- Closes the motor space of a 50 mm joint drive for a robot's wrists and neck; holds the rear motor bearing and the driver board.
- Datum: the housing's rear face, z = 0; +z toward the motor.
- Housing: 50 mm outside, bore 39.04.
- Bearing 10 x 15 x 4 at z = 2.3 to 6.3; its outer ring must slide. Behind it a wave spring, 12.6 x 14.8, 1.5 mm high as fitted, pushes with 21 N. The magnet rotor turns round the bearing with a 20 mm hollow.
- Encoder rings, 26 mm across, turn between z = 0 and the board; their hub, 11.8 mm, reaches the bearing.
- Board: 38.8 mm across, z = -5 to -6.6, pressed on an O-ring of 1 mm cord by the cover.
- Cover: seats at z = -6.6; its lip, bore 47.6, reaches z = -3.6.
- Five M2 through bolts on a 44 mm circle, one of six places left free.
- Three 1 mm motor wires at radius 14.3, in bushes of 2.5 mm, at 73, 159 and 245 degrees from the free bolt place, counter-clockwise as seen from the motor.
- 240 a year.

Bearing and housing must share one axis, so the 15.02 mm bearing seat and the 39.01 mm spigot both open toward the motor and are turned in one chucking. The forces are small, and 6061-T6 is enough.

- A 2 mm web joins hub and rim. The hub is 19 mm across, inside the rotor's 20 mm hollow.
- The seat has 0.02 mm of play, so the spring can move the bearing. The spring rests on a 0.8 mm floor, whose 12.6 mm hole passes the encoder's hub.
- The rim is hollowed to 35 mm for the encoder rings. Its ledge lies 0.8 mm from the board, which squeezes the 1 mm O-ring by a fifth.
- Outside, a step of 47.57 mm centres the cover. Its shoulder stays 0.2 mm short of the lip, so the cover seats on the rim's end.
- Bolt and wire holes follow on the mill.

CAD program (CadQuery, mm):

```python
"""Wrist carrier. z = 0 is the drive's mounting face here; the brief's datum, the housing's rear face, lies at z = -35."""

import cadquery as cq

SLIP = 0.03  # pilots
BOND = 0.04  # seats bonded with retaining compound
FLOAT = 0.02  # play of a bearing ring that must slide
METRIC = {2: (0.4, 2.4, 3.8, 4.2, 1.5)}

BOARD = 1.6
ENCODER_ROOM = 5
CARRIER_WEB = 2
SHOULDER_RING = 0.8
SKIRT = 3
WAVE = (0.25, 4, 1.5, 3)  # crest-to-crest spring behind the rear rotor bearing: strip, turns, fitted height, free height; 21 N, and 14 to 25 over all tolerances
WAVES = {10: (1.1, 3)}  # by shaft: its width, and waves in a turn


class WRIST:
    """A hollow-shaft joint drive. z = 0 is its mounting face, the output looks to +z, the cable notch to +x."""
    d = 50
    length = 48
    stator = (39, 25, 10.5)  # outside, bore, length
    ball = (10, 15, 4)  # rotor bearings: bore, outside, width
    lid = (2, 45, 44)  # bolts from the cover through to the bearing cap: size, length, circle
    room = 5.2  # depth behind the board
    back = 1.2  # the cover's end wall
    cord = 1  # of the O-ring under the board's rim
    leads = (14.3, 73, 86, 1)  # the motor's three wires: radius, first angle, step, thickness

    spring = (ball[1] - 0.2 - 2 * WAVES[ball[0]][0], ball[1] - 0.2)  # inside, outside
    plug = back + room - length  # cover meets carrier; rear face of the board
    deck = plug + BOARD  # its front face
    web = deck + ENCODER_ROOM  # carrier meets housing
    carrier = web + CARRIER_WEB
    rim = stator[0] - 4 * cord  # inside of carrier and cover
    skirt = d - 2 * min(back, 1.5)  # the cover's lip goes round the carrier


k = WRIST

seat_d, floor, d = k.ball[1] + FLOAT, k.web + SHOULDER_RING, k.stator[0] + BOND - SLIP
nose, hub, clear, ledge = floor + WAVE[2] + k.ball[2], k.ball[1] + 4, k.spring[0], k.deck + 0.8 * k.cord

# (diameter, z)
profile = [
    (seat_d + 0.6, nose), (hub - 0.6, nose), (hub, nose - 0.3), (hub, k.carrier),
    (d - 0.6, k.carrier), (d, k.carrier - 0.3), (d, k.web), (k.d, k.web),
    (k.d, k.plug + SKIRT + 0.2), (k.skirt - SLIP, k.plug + SKIRT + 0.2), (k.skirt - SLIP, k.plug),
    (k.stator[0], k.plug), (k.stator[0], ledge), (k.rim, ledge),
    (k.rim, k.web), (clear, k.web), (clear, floor), (seat_d, floor), (seat_d, nose - 0.3),
]
carrier = (
    cq.Workplane("XZ")
    .polyline([(diameter / 2, z) for diameter, z in profile])
    .close()
    .revolve(360, (0, 0, 0), (0, 1, 0))
)

# One of six places is left to the socket.
lid_bolts = (
    cq.Workplane("XY", origin=(0, 0, k.plug))
    .polarArray(k.lid[2] / 2, 60, 240, 5)
    .circle(METRIC[k.lid[0]][1] / 2)
    .extrude(k.web - k.plug)
)

# Right over the driver's pads
lead_holes = (
    cq.Workplane("XY", origin=(0, 0, k.web))
    .polarArray(k.leads[0], k.leads[1], k.leads[2], 3, fill=False)
    .circle((k.leads[3] + 1.5) / 2)
    .extrude(CARRIER_WEB)
)

result = carrier.cut(lid_bolts).cut(lead_holes)
```
